One motor turns both brush rollers of a robot vacuum through gears at the rollers' left end. This part carries motor, gears and roller bearings; a plate closes it. Positions are (y to the rear, z above the floor), depths from the motor's face, in mm.

- Rollers at (-41, 16.3) and (-8, 16.3). Each has a bush 12 outside and 8 long, with a flange of 14 x 0.8. The roller housing's end wall lies against the motor's face plane, with round seats of 15.7, open below, for the bearings.
- Motor at (-41, 49.3), on the rollers' side: boss 10, two M2.5 threads 16 apart.
- Gears on 2 x 11 pins at (-41, 30.1) and (-22.3, 34.3), tip radii 16.0 and 15.0; roller gears' tip radius 9.6. All lie 2.9 to 10.1 deep.
- Up to 18 N on a tooth.
- Hair, dust and knocks from the floor.
- 300,000 a year.

Every gear centre depends on this piece, so motor, pins and bushes all sit in one moulding. PC-ABS takes the knocks. It is a cup 11.2 mm deep with walls and floor of 1.8 mm, parted at its open rim.

Two bosses of 15.6 mm stand out 5.4 mm toward the rollers. They hold the bushes and fit the housing's round seats, so they also line the case up with the rollers without adjusting. Each bore narrows with its draft and ends in a parallel land 2 mm long, 0.5 % under the bush, which holds it straight.

The motor's boss fits a hole of 10.1 mm, and its screws go in from the gear side. The gear pins press into hexagonal holes, 1.91 mm across flats, whose flats give way and spare the boss.

Three screw bosses are open right through, with holes of 2.4 mm at the narrow end. One set of long screws can then hold plate, case and housing together.

The model, in build123d:

```python
"""Roller case. Here x runs to the rear, y up from the floor, and z is the depth from the motor's face."""

import itertools
import math
from build123d import *

THIN = 1.8  # gear cases and small housings
DRAFT = 0.6
SIDES = (1, -1)  # of the motor's shaft, for its two screws
SMALL_PILOT = 1.75
SMALL_HOLE = 2.4
SMALL_BOSS = 4.6
MIDDLE_PINION, SECOND_WHEEL = (12, 0.6, 0.3), (52, 0.6, -0.3)
COARSE_PINION = (12, 0.8, 0.3)
IDLER = (36, 0.8, -0.3)
ROLLER_WHEEL = (22, 0.8, 0)
CASE_DEPTH = 13
CASE_SEAM = 11.2
GEAR_LOW = 2.9
CASE_BOSS_Z = 9
PIN_D = 2
PIN_L = 11
MOTOR_385 = (27.7, 37.8, 10, 16, 2.5, 2.3)
BUSH_SQUEEZE = 0.005


def toward(point, distance, angle):
    return point[0] + distance * math.cos(math.radians(angle)), point[1] + distance * math.sin(math.radians(angle))


def bearing(a, b):
    return math.degrees(math.atan2(b[1] - a[1], b[0] - a[0]))


def apex(a, from_a, b, from_b, side):
    """The point at these distances from a and b, left (1) or right (-1) of the line from a to b."""
    span = math.dist(a, b)
    return toward(a, from_a, bearing(a, b) + side * math.degrees(math.acos((from_a**2 + span**2 - from_b**2) / (2 * from_a * span))))


def centres(*gears):
    return sum(module * (teeth / 2 + shift) for teeth, module, shift in gears)


ROLLER_R = 16.3
FRONT_ROLLER, REAR_ROLLER = (-41, ROLLER_R), (-8, ROLLER_R)
ROLLER_SECOND = toward(FRONT_ROLLER, centres(COARSE_PINION, ROLLER_WHEEL), 90)
ROLLER_IDLER = apex(ROLLER_SECOND, centres(COARSE_PINION, IDLER), REAR_ROLLER, centres(IDLER, ROLLER_WHEEL), 1)
ROLLER_MOTOR = toward(ROLLER_SECOND, centres(MIDDLE_PINION, SECOND_WHEEL), 90)
ROLLER_CASE_SCREWS = [(-24.5, 11.5), (-22, 54), (-3, 31)]


def disc(at, radius):
    with BuildSketch() as sketch:
        with Locations(at[:2]):
            Circle(radius)
    return sketch.sketch


def hexagon(flats):
    with BuildSketch() as sketch:
        RegularPolygon(flats / 2, 6, major_radius=False)
    return sketch.sketch


def hull(*circles):
    """A taut band round circles (centre, radius)."""
    outmost = [max(circles, key=lambda c: c[0][0] * math.cos(a) + c[0][1] * math.sin(a) + c[1]) for a in (k * math.pi / 360 for k in range(720))]
    ring = [c for c, _ in itertools.groupby(outmost)]
    ring = ring[:-1] if ring[0] == ring[-1] else ring
    pairs = list(zip(ring, ring[1:] + ring[:1]))
    normals = [bearing(a, b) - math.degrees(math.acos((ra - rb) / math.dist(a, b))) for (a, ra), (b, rb) in pairs]
    with BuildSketch() as sketch:
        with BuildLine():
            for (first, second), leave, onward in zip(pairs, normals, normals[1:] + normals[:1]):
                Line(toward(*first, leave), toward(*second, leave))
                CenterArc(*second, leave, (onward - leave) % 360)
        make_face()
    return sketch.sketch


def prism(shape, root, tip, angle=DRAFT):
    """The outline at the level root, drawn to the level tip and narrowing on the way."""
    way = (0, 0, math.copysign(1, tip - root))
    with BuildPart() as body:
        extrude(Pos(0, 0, root) * shape, abs(tip - root), way)
        if angle:
            draft([f for f in body.faces() if abs(f.normal_at().Z) < 0.5], Plane((0, 0, root), z_dir=way), angle)
    return body.part


def slab(shape, z0, z1):
    return prism(shape, z0, z1, 0)


def peg(at, diameter, root, tip, angle=DRAFT):
    """A drafted pin or blind hole, of that diameter at its root."""
    return prism(disc(at, diameter / 2), root, tip, angle)


def boss(at, diameter, root, tip, angle=DRAFT):
    """A drafted boss, of that diameter at its tip."""
    return peg(at, diameter + 2 * math.tan(math.radians(angle)) * abs(tip - root), root, tip, angle)


def rod(at, diameter, z0, z1):
    return slab(disc(at, diameter / 2), z0, z1)


def lead_in(at, diameter, mouth, way):
    """The chamfer of a bore that runs that way along z."""
    return peg(at, diameter + 0.6, mouth, mouth + way * 0.5, 45)


def bush_seat(at, diameter, mouth, floor):
    """A bore with a lead-in and the least draft, which ends in a parallel land."""
    bore, way = diameter * (1 - BUSH_SQUEEZE), math.copysign(1, floor - mouth)
    return [lead_in(at, bore + 0.1, mouth, way), boss(at, bore, mouth, floor - way * 2), rod(at, bore, floor - way * 2, floor)]


def motor_screws(at, motor, turn):
    return [toward(at, s * motor[3] / 2, turn) for s in SIDES]


def gear_case(plan, motor_at, motor, turn, pins, screws, through=False):
    """A cup with the motor on its floor; each gear pin is shut in between it and the cover. plan(grow) gives its outline."""
    pin_floor = (CASE_DEPTH - PIN_L) / 2 - 0.05
    with BuildPart() as case:
        add(prism(plan(0), CASE_SEAM, 0))
        add(prism(plan(-THIN), CASE_SEAM, THIN), mode=Mode.SUBTRACT)
        add([rod(at, 5, 1, GEAR_LOW - 0.1) for at in pins] + [boss(at, SMALL_BOSS, 1, CASE_BOSS_Z) for at in screws])
        add([slab(Pos(*at) * hexagon(PIN_D - 0.09), pin_floor, GEAR_LOW) for at in pins], mode=Mode.SUBTRACT)  # the pin crushes the six flats, which spares the boss
        add([lead_in(at, PIN_D - 0.1, GEAR_LOW - 0.1, -1) for at in pins], mode=Mode.SUBTRACT)
        add([boss(at, SMALL_HOLE, CASE_BOSS_Z, 0) if through else peg(at, SMALL_PILOT, CASE_BOSS_Z, 3) for at in screws], mode=Mode.SUBTRACT)
        add([rod(motor_at, motor[2] + 0.1, 0, THIN)] + [rod(at, motor[4] + 0.3, 0, THIN) for at in motor_screws(motor_at, motor, turn)], mode=Mode.SUBTRACT)
    return case.part


ROLLER_MOTOR_TURN = bearing(ROLLER_MOTOR, ROLLER_IDLER) + 90
ROLLERS = (FRONT_ROLLER, REAR_ROLLER)
BUSH_BOSS = 15.6


def roller_plan(grow):
    return hull((FRONT_ROLLER, 11.8 + grow), (REAR_ROLLER, 11.8 + grow), (ROLLER_CASE_SCREWS[2], 5.4 + grow), (ROLLER_CASE_SCREWS[1], 5.4 + grow),
        (ROLLER_IDLER, 17.4 + grow),
                (ROLLER_MOTOR, 13.2 + grow), (ROLLER_SECOND, 18.5 + grow))


with BuildPart() as case:
    add(gear_case(roller_plan, ROLLER_MOTOR, MOTOR_385, ROLLER_MOTOR_TURN, [ROLLER_SECOND, ROLLER_IDLER], ROLLER_CASE_SCREWS, through=True))
    add([peg(at, BUSH_BOSS, 0, -5.4) for at in ROLLERS])
    add([part for at in ROLLERS for part in bush_seat(at, 12, THIN, -5.4)], mode=Mode.SUBTRACT)

result = case.part
```
